Each pole of the four UPS switches needs a landing place for a cable of up to 120 mm² that comes from below. It carries 250 A, at no more than 2.5 A/mm² away from bolt holes.

Measure upward from the lower lug bolt; everything is on one line and seats in one plane.

- **Lug:** M10 bolts at 0 and 30, washers 23 mm across, tightened to 30 N m into a nut plate behind. A 5 mm pin at 15 locates the plate.
- **Laminate cleat:** a seat 26 mm wide and 5 mm deep, from 45 to 65, with an M6 thread at 55. It must take the cable's pull and twist.
- **Switch terminal:** M8 at 81, in a slot 26.7 mm wide; the cover stands 13 mm above the bolt.

Adjacent poles are 35 mm apart and need 8 mm of air. Installers work from the front only, indoors. With 14 per panel, we need 8,400 a year.

The cable's pull should end in the cleat and not in the switch, so a 6.6 mm hole lets an M6 screw hold the bar in the cleat's seat. The bar is 25 mm wide, but 25.8 mm from 45 to 65, so that the sides of the 26 mm seat limit its turning as a lug bolt is tightened: they stop it at 0.6°. At 25 mm they would stop it only at 2.9°, but its upper end would meet the side of the switch's slot at 1.4°. The wider part still leaves 9.2 mm to the next pole. The M8 bolt must also stay loose until the lug bolts are tight: otherwise the switch's own strap turns with the bar, and with only 0.3 mm of play a side, 32 mm above the cleat's screw, it meets the slot at 0.5°. At 5 mm thick it lies flush with the cleat's face.

The 25 mm section carries 250 / (25 x 5) = 2.0 A/mm². That width also enters the switch's slot, seats the 23 mm washers and leaves 10 mm to the next pole.

The bar is 106 mm long and ends 12.5 mm past its outermost bolts. At the bottom this makes a standard 25 mm bar end; at the top it stops 0.5 mm short of the cover. A 5 mm hole between the lug holes holds the nut plate's pin, so the lug is bolted from the front alone.

It is ETP copper, laser-cut, deburred, and tinned for the joints. Being flat and straight, it needs no folding.

CAD program (OpenSCAD, mm):

```openscad
// UPS terminal bar. Takes a UPS cable's lug (bar end 25) under a unit switch; between the two it lies in the cleat.

$fn = 96;

TERMINAL_AT = 72;
UNIT_ROW = 330;
BAR_THICK = 5;
BAR_NARROW = 25;
BAR_CORNER = 2.5;
LAP_END = 12.5;  // from a bolt to the bar's end
UPS_LUG = 192;
LUG_PITCH = 30;
SPRING_PIN = [3, 5, 12];
CLEAT_ROW = 232;
CLEAT_WIDTH = 20;
CLEAT_FIT = 25.8;  // the bar's width in the cleat's 26 mm seat, whose sides limit its turning
CLEARANCE = [[3.5, 4], [4, 4.5], [4.2, 4.8], [5, 5.5], [6, 6.6], [8, 9], [10, 11]];  // thread, hole

eps = 0.01;

function spaced(count, pitch, middle = 0) =
    [for (k = [0 : count - 1]) middle + (k - (count - 1) / 2) * pitch];

function clearance(thread) = lookup(thread, CLEARANCE);

UPS_HOLES = spaced(2, LUG_PITCH, UPS_LUG);

module oblong(x0, x1, y0, y1, radius) {
    offset(r = radius)
        translate([x0 + radius, y0 + radius])
            square([x1 - x0 - 2 * radius, y1 - y0 - 2 * radius]);
}

// A flat piece on z = 0 with round holes [x, y, diameter].
module flat(thick, holes) {
    difference() {
        linear_extrude(thick) children();
        for (h = holes)
            translate([h[0], h[1], -eps])
                cylinder(d = h[2], h = thick + 2 * eps);
    }
}

// Those of a standard bar end, and between them the pin's of its nut plate.
function lug_holes(middle) =
    let (y = spaced(3, LUG_PITCH / 2, middle))
    [[0, y[0], clearance(10)], [0, y[1], SPRING_PIN[1]], [0, y[2], clearance(10)]];

width = BAR_NARROW;
last = UNIT_ROW - TERMINAL_AT - UPS_HOLES[0];
holes = concat(
    lug_holes(LUG_PITCH / 2),
    [[0, CLEAT_ROW - UPS_HOLES[0], clearance(6)], [0, last, clearance(8)]]
);

flat(BAR_THICK, holes) {
    oblong(-width / 2, width / 2, -LAP_END, last + LAP_END, BAR_CORNER);
    translate([0, CLEAT_ROW - UPS_HOLES[0]])
        square([CLEAT_FIT, CLEAT_WIDTH], center = true);
}
```
